- Bottom of a round cold-water tank, and its means of standing on a sheet-metal stand.
- Datum: tank axis.
- Tank wall: 170 mm outside, 1 mm stainless, joined to this part watertight; 10 mm of foam is wrapped round it.
- Stand: flat top 180 mm in x and 200 mm in y over its bends, with a 140 mm hole in the middle and M4 threads at x ±79, y ±83.
- Three hose nipples with 10 mm spigots hang below: at (−22, 0), (−45, −25) and (−46, 38).
- Up to 208 mm of water, about 45 N, at 0 to 40 °C, always wet.
- 120 a year.

A flat plate that reaches past the tank can be floor and mounting flange in one. It is 180 × 186 mm with 6 mm corners, so it ends 7 mm short of the stand's folded edges on each side.

The four 4.5 mm screw holes lie 115 mm from the axis. The foam ends at 95, so a driver reaches the screws with the tank wrapped.

Stainless 304 suits constant wetting and welds to the wall and nipples; the welds are passivated afterwards. Thickness is 1.5 mm. Over the stand's 140 mm hole, 2 kPa of water gives 1.24 × 0.002 × 70² / 1.5² = 5.4 MPa, so strength is no issue.

The nipple holes are 10.3 mm, all inside the stand's opening. Everything is laser-cut in one pass and nothing is folded.

The model, in build123d:

```python
"""Tank floor."""

from build123d import *

PLATE = 1.5
CLEAR = {3: 3.4, 4: 4.5, 5: 5.5, 6: 6.6}
STAND_W = 200
STAND_L = 180
NIPPLE_SPIGOT = 10
DRAW_OFF = (-22, 0)
LEVEL_TAP = (-45, -25)
DRAIN_TAP = (-46, 38)
UP = (Align.CENTER, Align.CENTER, Align.MIN)
CUT = Mode.SUBTRACT


def within(places, *inner):
    return [place * one for place in places for one in inner]


def corners(length, width, z=0):
    return [Pos(x * length / 2, y * width / 2, z) for x in (-1, 1) for y in (-1, 1)]


TANK_EARS = corners(STAND_L - 22, STAND_W - 34, PLATE)


def rod(d, z0, z1, places=(Pos(),), mode=Mode.ADD):
    with Locations(*within(places, Pos(0, 0, z0))):
        Cylinder(d / 2, z1 - z0, align=UP, mode=mode)


def slab(length, width, z0, z1, radius=0, places=(Pos(),), mode=Mode.ADD, taper=0):
    with BuildSketch(*[Plane(place).offset(z0) for place in places], mode=Mode.PRIVATE) as outline:
        RectangleRounded(length, width, radius) if radius else Rectangle(length, width)
    extrude(outline.sketch, z1 - z0, taper=taper, mode=mode)


def holes(places, d, depth=8):
    rod(d, -depth, 0.5, places, CUT)


with BuildPart() as floor:
    slab(STAND_L, STAND_W - 14, 0, PLATE, 6)
    holes(TANK_EARS, CLEAR[4])
    holes([Pos(*spot, PLATE) for spot in (DRAW_OFF, LEVEL_TAP, DRAIN_TAP)], NIPPLE_SPIGOT + 0.3)

result = floor.part
```
